A rover's camera head nods on a drive in its neck. Design the rear half of the neck's cover, two a year; a front half meets it edge to edge on the plane y = 0.

Datum: middle of the tilt axis, x along it, y to the rear, z up.

- Tilt drive: 42 mm across, x = -18 to 35; its output flange, 30 mm across, goes on to x = 37.
- Its lug, x = -26 to -18, has a rear face at y = 20, with M3 threads at x = -22.5, z = -2 and -22.
- The head's leg, 6 mm thick and 14 mm wide, rises from the axis at x = 37 to 43 and swings 45 degrees each way. A 3 mm cable rises at x = -40.
- The head's underside is hollowed to a 30 mm radius about the axis, 118 mm wide. A bar, 44 mm from front to rear, runs across the hollow, its flat underside 28 mm from the axis.
- Chest below: a cylinder of 52 mm radius along x, its axis at z = -80, with a 68 mm hole in its top to be covered.
- Dust and sun; no load but handling.

With no load and two a year, the cover is printed from nylon powder with a 2 mm wall, and gets a bright metallic paint against the sun. Printing also allows the hollow shape with its screw posts in one piece.

The upper part is a block 116 mm wide with a round top of 26 mm radius about the tilt axis. That leaves 3 mm round the drive inside, but only 0.6 mm at x = 35, where the block's sloping underside passes the drive's lower edge. Outside, the head's bar passes 2 mm over the round top at every tilt, and at 45 degrees the rim of the head's hollow comes within 2 mm of the cover's flank. Each end has 1 mm.

Below, it narrows to a round stem of 72 mm, which covers the chest's 68 mm hole. The stem's lower edge is cut to the chest's cylinder with 0.5 mm of play. A print may be 0.3 mm out, so 0.2 mm is left at worst; with only 0.2 mm of play, the stem could bear on the chest before the posts reach the lug squarely.

Two slots, 8 mm wide, let the leg and the cable out with room on both sides. They begin 10 mm above the axis; at 45 degrees the leg's lower edge still clears them by about 1 mm. Two posts reach in to the lug and take sunk M3 screws, with 2.5 mm of nylon under each head.

Two more spots need room for a print that is 0.3 mm out. A plain upper post would stand 0.1 mm from the drive's rear rim, so its inner end has a step that keeps it 1 mm clear. Beside the lower post, an inner ridge would overlap the lug's corner at x = -26 by 0.2 mm. It is cut back to x = -27, which leaves 2.2 mm of wall. At worst, both spots keep 0.7 mm.

The model, in build123d:

```python
"""Neck shell rear. The origin is on the chest's axis, 80 mm below the tilt axis; x along it, y to the rear, z up."""

import functools
from typing import NamedTuple
from build123d import *

CLEARANCE = {2: 2.4, 2.5: 2.9, 3: 3.4, 4: 4.5, 5: 5.5, 6: 6.6, 8: 9, 10: 11}
COUNTERBORE = {2: 4.4, 2.5: 5.2, 3: 6.2, 4: 7.8, 5: 9.5, 6: 11, 8: 14.5}
LEAD = 0.5  # the screws' distance from the lug's middle, away from the drive
UP = (Align.CENTER, Align.CENTER, Align.MIN)
DOWN = (Align.CENTER, Align.CENTER, Align.MAX)


class Actuator(NamedTuple):
    """A slim gearmotor, bought whole. z runs from the output face to the rear."""
    name: str
    rated: float  # N m
    peak: float
    steps: tuple  # of its case: each a diameter and the z where it ends
    mount: float  # z of the face that it is screwed on by
    mount_pcd: float
    mount_screw: float
    hub: float  # output flange
    pilot: float
    out_pcd: float
    out_screw: float
    out_count: int = 4


TILT_DRIVE = Actuator("Tilt", 3, 6, ((42, 55),), 55, 33, 3, 30, 10, 22, 3)
CHEST_HALF = 71
CHEST_BARREL = 52
NECK_Z, NECK_X, NECK_LUG = 80, 37, 20  # tilt axis above the chest's axis, the drive's output face, half width of the lug that carries the drive
NECK_HALF, NECK_R, NECK_FLARE = 58, 26, (56, 74)  # the neck's block, and the heights between which it narrows to the stem
STEM_D = 72
HEAD_LEG_T = 6
HEAD_Z = (13, 76)
SHELL_T = 2
SHELL_SEAT = 2.5  # under a shell screw's head
BRACKET_T = 8
SEAM = 1
PLAY = 0.5  # between the stem's lower edge and the chest


def frame(origin, z, x=None):
    return (Plane(origin=origin, x_dir=x, z_dir=z) if x else Plane(origin=origin, z_dir=z)).location


def outline(points, plane=Plane.XY):
    """A sketch through corners (u, v) or (u, v, radius)."""
    with BuildSketch(plane) as sketch:
        with BuildLine():
            Polyline([p[:2] for p in points], close=True)
        make_face()
        for u, v, radius in (p for p in points if len(p) == 3):
            fillet(sketch.vertices().sort_by_distance((u, v, 0))[0], radius)
    return sketch.sketch


def turn(points, mode=Mode.ADD):
    """Revolves corners (radius, z) about z."""
    revolve(outline(points, Plane.XZ), Axis.Z, mode=mode)


def block(x, y, z, mode=Mode.ADD):
    with Locations(tuple(sum(span) / 2 for span in (x, y, z))):
        Box(*(abs(b - a) for a, b in (x, y, z)), mode=mode)


def bore(d, depth):
    Cylinder(d / 2, depth, align=DOWN, mode=Mode.SUBTRACT)


def counterbored(d, depth, sink):
    bore(CLEARANCE[d], depth)
    bore(COUNTERBORE[d], sink)


NECK_REAR = NECK_X - TILT_DRIVE.mount
NECK_SCREWS = [(NECK_REAR - BRACKET_T / 2 - LEAD, z) for z in (58, NECK_Z - 2)]


def neck_body(inset):
    """A block with a round top under the head, which narrows to a round stem."""
    r, stem, (low, high) = NECK_R - inset, STEM_D / 2 - inset, NECK_FLARE
    with BuildPart() as body:
        with BuildSketch(Plane.YZ):
            with Locations((0, NECK_Z)):
                Circle(r)
                Rectangle(2 * r, NECK_Z, align=(Align.CENTER, Align.MAX))
        extrude(amount=NECK_HALF - inset, both=True)
        fillet(body.edges().filter_by(lambda edge: abs(edge.center().X) > 1 and edge.center().Z > 1), 5 - inset)
        turn([(0, low - 6 + inset), (STEM_D / 2 - 9 - inset, low - 6 + inset), (NECK_HALF + 7 - inset, high + inset), (NECK_HALF + 7 - inset, 2 * NECK_Z), (0, 2 * NECK_Z)], Mode.INTERSECT)
        turn([(0, 0), (stem, 0), (stem, low - inset / 2, 6 - inset), (r - 3, high - inset), (0, high - inset)])
    return body.part


@functools.cache
def neck_shell():
    with BuildPart() as posts:
        with Locations(*[frame((x, side * NECK_LUG, z), (0, side, 0)) for x, z in NECK_SCREWS for side in (-1, 1)]):
            Cylinder(4.4, STEM_D / 2, align=UP)
        with Locations(frame((NECK_REAR - SEAM, 0, NECK_Z), (-1, 0, 0))):  # keeps the upper posts clear of the drive's rim
            bore(TILT_DRIVE.steps[0][0] + 2 * SEAM, TILT_DRIVE.mount)
        add(neck_body(SHELL_T / 2), mode=Mode.INTERSECT)
    with BuildPart() as shell:
        add(neck_body(0))
        add(neck_body(SHELL_T), mode=Mode.SUBTRACT)
        block((NECK_REAR - BRACKET_T - SEAM, NECK_REAR), (-NECK_LUG, NECK_LUG), (0, NECK_Z), Mode.SUBTRACT)  # cuts the inner ridge back from the lug's corners
        add(posts.part)
        with Locations(*[frame((x, side * STEM_D / 2, z), (0, side, 0)) for x, z in NECK_SCREWS for side in (-1, 1)]):
            counterbored(3, STEM_D / 2 - NECK_LUG, STEM_D / 2 - NECK_LUG - SHELL_SEAT)
        with Locations(Rot(0, 90, 0)):  # it saddles the chest
            Cylinder(CHEST_BARREL + PLAY, 2 * CHEST_HALF, mode=Mode.SUBTRACT)
        for side in (-1, 1):  # slots under the head, for its leg and its cable
            block((side * (NECK_X - SEAM), side * (NECK_X + HEAD_LEG_T + SEAM)), (-NECK_R, NECK_R), (NECK_Z + HEAD_Z[0] - 3, 2 * NECK_Z), Mode.SUBTRACT)
    return shell.part


keep = Keep.BOTTOM
shell = neck_shell()
plane = Plane.XZ
keep = keep

with BuildPart() as half:
    add(shell)
    split(bisect_by=plane, keep=keep)

result = half.part
```
